A vacuum valve has a 17 kg side cover that slides onto two guide pins. When its screws are out, a sprung lever on the body must stop it within 5 mm of travel, even hanging straight down. The lever must latch by itself as the cover is pushed on, and release under a finger.

Take distances from the joint and heights from the front face, which body and cover share.

- Body side: a block with a slot 9 mm wide, its floor 2.5 mm high from 0.8 to 25 mm. Cheeks 10.5 mm high stand from 7 to 25 mm and hold a 4 mm cross pin at 12 mm, 7 mm high.
- Spring: 5 mm outside, centred at 21.5 mm, standing at height 1.2 mm. It gives 4 N at 8 mm length.
- Cover side: a round recess centred on the slot's line, 23 mm from the joint, 22 mm wide and 6.5 mm deep, widened to 27 mm below 3 mm depth.

Clean-room air, body up to 120 °C, no coating that could flake. We build 200 yearly.

The cover pulls on the hook up to 10 mm below the pin, and that swings the hook upward. At 17 × 9.81 = 167 N this is 1,670 N mm, while the spring holds with only 4 × 9.5 = 38. So the hook has a 2 mm barb that slides under the recess's lip. At rest it carries about 1,670 / 28 = 60 N, and its 2.3 mm thick root sees some 15 MPa.

The hook meets the lip after about 4 mm of travel; the jolt of a cover that drops so far is to be tested. Its nose is cut at 45° from just above the cover's face, so an arriving cover lifts it.

The lever rests on the slot floor near the joint. Behind that its underside is stepped up, which lets it tilt 16° and raises the barb 2 mm clear of the cover. The tail stands 4 mm above the cheeks, because its end sinks nearly that far.

It is 8.8 mm wide for the 9 mm slot, with a 4.1 mm pin hole. I mill it from 303 flat bar, which machines well and needs no coating in clean-room air.

CAD program (FreeCAD, mm):

```python
"""Catch lever."""

import FreeCAD as App
import Part
from FreeCAD import Vector

CATCH_H = 10.5
CHEEKS = (7, 25)
CATCH_FLOOR = 2.5
LEVER_W = 8.8
HOOK = (-28, -17)
BARB = (2, -3.5)
CATCH_PIN = (12, 7)
CATCH_SPRING_X = 21.5
CATCH_SPRING = (5, 0.6, 8, 9.2, 4)
CATCH_SEAT = 5.5
CATCH_SPRING_Z = 1.2
HEEL = (3, 15.5)
LEAD_IN = 6
LEVER_Z = (-5.8, CATCH_FLOOR, 3.4, 6.1, CATCH_H + 4)  # hook, rest, eye, tail, and the top that a finger presses
Y = Vector(0, 1, 0)
Z = Vector(0, 0, 1)


def lever_outline(z):
    r = LEVER_W / 2
    x0, x1 = HOOK[0] + r, CHEEKS[1]
    nose = Part.Arc(Vector(x0, r, z), Vector(HOOK[0], 0, z), Vector(x0, -r, z)).toShape()
    sides = Part.makePolygon([Vector(x0, -r, z), Vector(x1, -r, z), Vector(x1, r, z), Vector(x0, r, z)])
    return Part.Face(Part.Wire([nose] + sides.Edges))


def side_cut(points):
    """A prism across the lever, from the (x, z) corners of its side view."""
    corners = [Vector(x, -LEVER_W, z) for x, z in points]
    return Part.Face(Part.makePolygon(corners + corners[:1])).extrude(Y * (2 * LEVER_W))


hook, rest, eye, tail, top = LEVER_Z
lever = lever_outline(hook).extrude(Z * (top - hook))

cuts = [side_cut([(HOOK[1] + BARB[0], hook), (CHEEKS[1], hook), (CHEEKS[1], tail), (HEEL[1], tail), (HEEL[1], eye), (HEEL[0], eye),
                  (HEEL[0], rest), (HOOK[1], rest), (HOOK[1], BARB[1]), (HOOK[1] + BARB[0], BARB[1])])]
for z, up in ((hook, 1), (top, -1)):
    cuts.append(side_cut([(HOOK[0] - 1, z), (HOOK[0] + LEAD_IN, z), (HOOK[0] - 1, z + up * (LEAD_IN + 1))]))
for cut in cuts:
    lever = lever.cut(cut)

lever = lever.cut(Part.makeCylinder(CATCH_SEAT / 2, CATCH_SPRING_Z + CATCH_SPRING[2] - tail, Vector(CATCH_SPRING_X, 0, tail), Z))
lever = lever.cut(Part.makeCylinder(4.1 / 2, LEVER_W, Vector(CATCH_PIN[0], -LEVER_W / 2, CATCH_PIN[1]), Y))

result = lever.removeSplitter()
Part.show(result)
```
